This is the floor of a 35 kg bench instrument; everything stands on it. Positions are (back from the front edge, left of the centre line) in mm.

- Front frame, 356 wide: M4 at (4, ±120). Side walls: M4 at (27 and 237, 134 and -153). Partition: M4 at (338, 60 and -100). All have threads in their lower edges.
- Heater pan: M3 at (22 and 222, 102 and -132). Detector: M4 at (122, 0 and -30). Power supply: M3 at (442, 51 and 129).
- Screwed on from below: cover, M4 at (47 and 302, ±185.5); rear panel, M4 at (542, 95, -15 and -125).
- M6 shipping screws: one threads in at (291.5, -60), one passes through at (278.5, -166).
- Earth screws: M4 at (527, 60 and 35). Cable clip: M3 at (250, 30).
- Four rubber feet with M6 studs 7 long, placed freely.
- Room: 559 x 389, but only 381 wide over the first 22, inside the bezel.

600 a year.

The walls must stay square to each other, so the floor has to be flat, stiff and thick enough to thread. An 8 mm aluminium plate does all three. Carrying 343 N on its own between feet 425 mm apart, it sags 5 F L³ / (384 E I) = 0.3 mm, before the walls stiffen it. At 4 mm it would sag eight times as much. The thickness also takes the whole 7 mm stud of each foot.

The plate measures 550 x 384 mm. Its first 24 mm narrow to 356, the width of the front frame. The feet stand 67 and 492 mm from the front and 135 mm either side of the centre line.

The outline is laser-cut. The holes are drilled and tapped in a jig, which keeps their positions together, and the plate is left bare, so that the earth screws make contact. Pieces with their own threads get clearance holes; cover, rear panel, earth screws, clip, feet and one shipping screw get threads in the plate. Every hole runs straight through.

CAD program (CadQuery, mm):

```python
"""Base. x runs back from a line 22 behind the front edge, y to the left of the centre line, z up from the bench."""

import cadquery as cq

HALF = 196
FLANGE = 18
PLATE, BASE_Z, FRAME_X, PARTITION_X, BRIDGE_X = 8, 30, -22, 312, 330
FLOOR = BASE_Z + PLATE
SIDES = (134, -153)
CHASSIS_HALF = 192
BASE_END = 528
FEET = [(x, y) for x in (45, 470) for y in (-135, 135)]
READ_X, READ_Y = 100, -15  # the optical axis
BUSH_LENGTH = 70
CARRIAGE_X, STAGE_SCREW = 238, (-60, 60.5)
PLATE_IN = PARTITION_X - CARRIAGE_X - BUSH_LENGTH / 2
HEATER = (216, 250)
SUPPLY = (420, 90)

LOCKS = [(CARRIAGE_X + PLATE_IN - 7.5, STAGE_SCREW[0]), (BRIDGE_X - BUSH_LENGTH - 3.5, -166)]
HEATER_POSTS = [(READ_X + sx * (HEATER[0] - 16) / 2, READ_Y + sy * (HEATER[1] - 16) / 2) for sx in (-1, 1) for sy in (-1, 1)]
LANE_Y = 30
CLIPS = [(228, LANE_Y)]
EARTHS = [(505, 60), (505, 35)]  # inlet's earth, bonding point
WALL_TIES = [(x, y) for x in (5, 215) for y in SIDES] + [(PARTITION_X + PLATE / 2, y) for y in (-100, 60)]
COVER_EDGE = FLANGE / 2 + 1
HEMS = [(x, s * (HALF - COVER_EDGE - 0.5)) for x in (25, 280) for s in (-1, 1)]  # toothed washers earth the cover here
SUPPLY_FEET = [(SUPPLY[0], SUPPLY[1] + y) for y in (-39, 39)]
SCREWS = {
    "Base screw": (4, WALL_TIES),
    "Sill screw": (4, [(FRAME_X + PLATE / 2, y) for y in (-120, 120)]),
    "Detector screw": (4, [(READ_X, READ_Y + y) for y in (-15, 15)]),
    "Lower heater screw": (3, HEATER_POSTS),
    "Hem screw": (4, HEMS),
    "Supply screw": (3, SUPPLY_FEET),
    "Earth screw": (4, EARTHS),
    "Flange screw": (4, [(BASE_END - 8, y) for y in (-125, -15, 95)]),
}
CLEARANCE = {3: 3.4, 4: 4.5}


def bore(body, d, points):
    """Holes through the plate at these points."""
    return body.faces(">Z").workplane(origin=(0, 0, FLOOR)).pushPoints(points).hole(d)


def clear(body, *names):
    """Clearance holes for these screws."""
    for name in names:
        d, points = SCREWS[name]
        body = bore(body, CLEARANCE[d], points)
    return body


def tap(body, *names):
    """Tapped through holes for these screws."""
    for name in names:
        d, points = SCREWS[name]
        body = bore(body, d, points)
    return body


base = (
    cq.Workplane("XY", origin=(FRAME_X, 14 - CHASSIS_HALF, BASE_Z))
    .box(BASE_END - FRAME_X, 2 * (CHASSIS_HALF - 14), PLATE, centered=False)
    .union(
        cq.Workplane("XY", origin=(2, -CHASSIS_HALF, BASE_Z))
        .box(BASE_END - 2, 2 * CHASSIS_HALF, PLATE, centered=False)
    )
)
base = bore(base, 6, FEET)
base = bore(base, 6, LOCKS[:1])
base = bore(base, 6.6, LOCKS[1:])
base = bore(base, 3, CLIPS)
base = clear(base, "Base screw", "Sill screw", "Detector screw", "Lower heater screw", "Supply screw")
base = tap(base, "Flange screw", "Hem screw", "Earth screw")

result = base
```
